- Joins one end of a robot's bridge to its guide and drive belt. 24 a year.
- Datum: centre of the guide blocks' top plane; y along the travel.
- Two guide blocks, 57 mm long, at y = ±60, each with M4 threads on a 26 × 26 mm pattern.
- The bridge plate's underside is 19 mm higher. It has M6 clearance holes at y = ±22 and 5 mm dowel positions at ±56.
- A 15 mm belt runs along the centre, its back 5 mm up. Two clamps at y = ±15 hold its ends from below, each with M4 threads 25 mm across and 18 mm along.
- An M10×1 shock absorber, 48 mm long and rated for 10 J, sits in each end at height 12 and stands out 25 mm.
- Accessories fit a side face 19 mm from centre: M4 at y = ±15, height 9; switch flags by M3 at 4.5 and 11.5 mm from each end, height 8.5.
- Belt force up to 445 N; absorbers up to 11.4 J over 8 mm.

Guide blocks, belt clamps and bridge plate meet it on two parallel faces, so this is a milled block of 6061-T6, 184 × 38 × 19 mm, anodised black. At 184 mm it covers both guide blocks, which span 177 mm.

A groove 18 mm wide and 5 mm deep lets the belt lie inside the block, where the clamps press its back against the groove's roof. All M4 heads sink below the top, so the bridge plate lies flat.

The absorber threads are 25 mm deep, with drilling to 28.5 mm. That ends 63.5 mm from the centre and clears the dowels at ±56 mm. An absorber averages 11.4 J / 8 mm = 1,425 N, pushed straight along the block. That is 1.4 J more than its rating. Before the robot runs, its drive must be limited to 0.9 m/s along the guides instead of 1 m/s: the moving mass then brings 9.6 J × 0.81 = 7.8 J and the belt 445 N / 2 × 8 mm = 1.8 J, together 9.6 J. Dowels pressed into 4.98 mm seats locate the plate, and the M6 screws only clamp it. Both ends get flag threads. Turned half round, the same piece serves the other side of the robot.

CAD program (CadQuery, mm):

```python
"""X carriage."""

import cadquery as cq

BOTH = (-1, 1)
PITCH = {2.5: 0.45, 3: 0.5, 4: 0.7, 5: 0.8, 6: 1, 10: 1, 12: 1.75}  # M10 is the fine thread
CLEAR = {2.5: 2.9, 3: 3.4, 4: 4.5, 5: 5.5, 6: 6.6}
CAP_HEAD = {2.5: (4.5, 2), 3: (5.5, 2.5), 4: (7, 3), 5: (8.5, 4), 6: (10, 5)}  # ISO 4762: head, key
LEAD_IN = 0.3
TIGHT = 0.02


def row(count, pitch, middle=0):
    return [middle + (k - (count - 1) / 2) * pitch for k in range(count)]


FRAME_H = 800
PAD_T = 5
BLOCK_H = 24
BLOCK_HOLES = row(2, 26)
WEB_TOP = 17
BLOCK_TOP = WEB_TOP + BLOCK_H
BELT_WAY = (18, 5)  # groove under a carriage: width, depth
CLAMP_L = 30
CLAMP_SCREWS = [(x, y) for x in row(2, 25) for y in row(2, 18)]
SHOCK_D = 10
SHOCK_L = 48
SHOCK_OUT = 25
X_SHOCK_Z = 12
SENSOR_Z = 49.5
FLAG_SCREWS = (-4.5, -11.5)
FLAG_Z = SENSOR_Z - BLOCK_TOP
X_BASE = FRAME_H + PAD_T
BRIDGE_Z = 875
CARRIAGE_L, CARRIAGE_W, X_BLOCKS = 184, 38, row(2, 120)
PLATE_T = 10
CARRIAGE_T = BRIDGE_Z - PLATE_T - X_BASE - BLOCK_TOP
PLATE_SCREWS, PLATE_PINS, SIDE_SCREWS, SIDE_SCREW_Z = row(2, 44), row(2, 112), row(2, 30), 9


def tapped(part, face, spots, size, depth):
    """A blind thread, drilled three and a half pitches deeper."""
    return (
        part.copyWorkplane(face)
        .pushPoints(spots)
        .cboreHole(size - PITCH[size], size, depth, depth + 3.5 * PITCH[size])
    )


def counterbored(part, face, spots, size, sink):
    return part.copyWorkplane(face).pushPoints(spots).cboreHole(CLEAR[size], CAP_HEAD[size][0] + 1, sink)


BLOCK_GRIP, CLAMP_GRIP = 11, 10
CLAMPS, SHOCK_DEPTH = row(2, CLAMP_L), SHOCK_L - SHOCK_OUT + 2

top = cq.Workplane("XY", origin=(0, 0, CARRIAGE_T))
side = cq.Workplane("YZ", origin=(CARRIAGE_W / 2, 0, 0))

carriage = (
    cq.Workplane("XY")
    .box(CARRIAGE_W, CARRIAGE_L, CARRIAGE_T, centered=(True, True, False))
    .edges("|Z")
    .fillet(1)
    .cut(cq.Workplane("XY").box(BELT_WAY[0], CARRIAGE_L, BELT_WAY[1], centered=(True, True, False)))
)
carriage = counterbored(
    carriage,
    top,
    [(x, middle + y) for middle in X_BLOCKS for x in BLOCK_HOLES for y in BLOCK_HOLES],
    4,
    CARRIAGE_T - BLOCK_GRIP,
)
carriage = counterbored(
    carriage,
    top,
    [(x, middle + y) for middle in CLAMPS for x, y in CLAMP_SCREWS],
    4,
    CARRIAGE_T - CLAMP_GRIP,
)
carriage = carriage.copyWorkplane(top).pushPoints([(0, y) for y in PLATE_SCREWS]).hole(6)
carriage = (
    carriage.copyWorkplane(top)
    .pushPoints([(0, y) for y in PLATE_PINS])
    .cskHole(5 - TIGHT, 5 - TIGHT + 2 * LEAD_IN, 90)
)
carriage = tapped(carriage, side, [(y, SIDE_SCREW_Z) for y in SIDE_SCREWS], 4, 10.5)
for s in BOTH:
    end = cq.Workplane("ZX" if s > 0 else "XZ", origin=(0, s * CARRIAGE_L / 2, X_SHOCK_Z))
    carriage = tapped(carriage, end, [(0, 0)], SHOCK_D, SHOCK_DEPTH)
    carriage = tapped(carriage, side, [(s * (CARRIAGE_L / 2 + y), FLAG_Z) for y in FLAG_SCREWS], 3, 7)

result = carriage
```
